A radio antenna sits under a dome at the top of a rover's mast. This part carries both.

From the mast's top end, on its axis:
- The mast is a tube 12.7 mm across, plain for 90 mm down. The joint is permanent.
- The antenna stands on a flange with two M3 threads, 15 mm to each side. Its lead goes down the mast behind a plug 5 mm across.
- The dome's rim hangs 4 mm below the mast's end. Inside, it narrows from 109 mm at the rim to 107 mm at 9 mm above it. There its three screw bosses begin, on a 49 mm radius.
- The dome may be pushed sideways with 50 N, 50 mm above the mast's end.
- It must not screen the antenna, and it lives outdoors in sun and splashes.
- Two are needed a year.

Metal beside the antenna would upset it, and two pieces a year pay for no mould. I print it in ASA, which stands sunlight.

It is a plate 106 mm across and 5 mm thick, a slip fit inside the dome, with its top where the bosses begin. Three 3.4 mm holes take the dome's screws from below and two more the antenna's. An 8 mm hole in the middle passes the lead's plug.

A neck 43 mm long slips over the mast and is bonded, with a 13 mm bore and a 2 mm wall. The sideways push is 2.5 N m, which would put 8 MPa on the neck alone (2,500 / 317). It is printed neck up with the plate on the bed, so that stress pulls its layers apart. A 3 mm fillet eases the corner under the plate.

Four ribs, 4 mm deep, stiffen the plate from below and stay hidden by the dome's rim.

The part in CadQuery (millimetres):

```python
"""Dome base. z = 0 is the top of the mast."""

import math
import cadquery as cq


def polar(r, angle):
    return (r * math.cos(math.radians(angle)), r * math.sin(math.radians(angle)))


lead_in = 0.5
mast_d = 12.7
lead_hole = 8
dome_skirt = 4
dome_base_d = 106
dome_base_t = 5
neck_d = 17
neck_l = 43
dome_ribs = 4
dome_rib_w = 4
dome_screws = [polar(49, 90 + 120 * k) for k in range(3)]
antenna_screws = [(-15, 0), (15, 0)]

base = (
    cq.Workplane("XY")
    .circle(dome_base_d / 2)
    .extrude(dome_base_t)
    .faces("<Z")
    .chamfer(lead_in)
)

neck = cq.Workplane("XY").circle(neck_d / 2).extrude(-neck_l)
neck_root = cq.selectors.BoxSelector(
    (-neck_d, -neck_d, -1), (neck_d, neck_d, 1), boundingbox=True
)
base = base.union(neck).edges(neck_root).fillet(3)

# each bar spans the base and makes two opposite ribs
bar = cq.Workplane("XY").rect(dome_base_d - 2, dome_rib_w).extrude(-dome_skirt)
for k in range(dome_ribs // 2):
    base = base.union(bar.rotate((0, 0, 0), (0, 0, 1), 45 + 360 * k / dome_ribs))

base = base.faces("<Z").workplane(origin=(0, 0, 0)).hole(mast_d + 0.3, neck_l)
base = base.faces(">Z").workplane(origin=(0, 0, 0)).hole(lead_hole, dome_base_t)
base = (
    base.faces(">Z")
    .workplane(origin=(0, 0, 0))
    .pushPoints(dome_screws + antenna_screws)
    .hole(3.4, dome_base_t)
)

result = base
```
